This is the platform of a mobile machine base. It carries a workshop machine of up to 227 kg indoors, and it alone joins four steel corners, of which each front one can twist it with about 100 N m. The corners' upright walls enclose 520 x 534 mm, with a 3.4 mm radius at their foot and bolt heads standing 3.3 mm inward. Measured from the centre, twelve M8 countersunk screws pass through at (±235, ±242), (±229, ±150) and (±143, ±236) mm. Their conical heads are still 11.8 mm across where they enter the platform's top. The clamps take 12 to 25 mm, and the screws supplied reach through 19 mm. Owners should be able to cut a replacement with workshop tools. 5,000 are needed a year.

Owners must be able to copy it, so it is plain plywood, birch or maple throughout, 15 mm thick, cut and drilled on a router. That thickness suits the screws supplied. With the load spread over a 520 mm span, the moment is 2,227 x 520 / 8 = 145 N m, and the full width sees about 7 MPa. A front corner's twist is harder on it: the corner grips only some 150 mm of the width, which sees 100,000 / (150 x 15² / 6) = 18 MPa. With the spread load's 7 MPa on top, that makes up to 25 MPa. Plywood that is birch or maple throughout breaks at 30 MPa or more, so it holds. A maple face on a softwood core won't do, nor will it in an owner's replacement: across its grain, such plywood can break below 18 MPa.

The outline is 513 x 527 mm. This leaves 3.5 mm on every side, enough to pass the 3.4 mm bend radius and the 3.3 mm bolt heads.

The holes are 9.5 mm for M8 screws, so small errors between the corners don't bind. Each is countersunk to 12 mm at the top, because the screw heads reach down into the wood. Without that, the heads would bear on the hole's edge before they seated.

The part in OpenSCAD (millimetres):

```openscad
// Panel.

$fn = 96;
eps = 0.01;

WIDTH = 520;
DEPTH = 534;
PANEL_T = 15;
PANEL_GAP = 3.5;  // clears the bends and the axle heads
PANEL_HOLE = 9.5;
PANEL_SINK = 12;
SCREWS = [[25, 25], [31, 117], [117, 31]];
PANEL_HOLES = [
    for (sy = [-1, 1]) for (sx = [-1, 1]) for (s = SCREWS)
        [sx * (WIDTH / 2 - s[0]), sy * (DEPTH / 2 - s[1])]
];

// Through hole with a 90 degree countersink, its mouth at z = 0
module csk_hole(d, sink, depth) {
    rotate_extrude()
        polygon([
            [0, -depth - eps],
            [d / 2, -depth - eps],
            [d / 2, -(sink - d) / 2],
            [sink / 2 + eps, eps],
            [0, eps]
        ]);
}

module panel() {
    difference() {
        translate([-WIDTH / 2 + PANEL_GAP, -DEPTH / 2 + PANEL_GAP, 0])
            cube([WIDTH - 2 * PANEL_GAP, DEPTH - 2 * PANEL_GAP, PANEL_T]);
        for (p = PANEL_HOLES)
            translate([p[0], p[1], PANEL_T])
                csk_hole(PANEL_HOLE, PANEL_SINK, PANEL_T);
    }
}

panel();
```
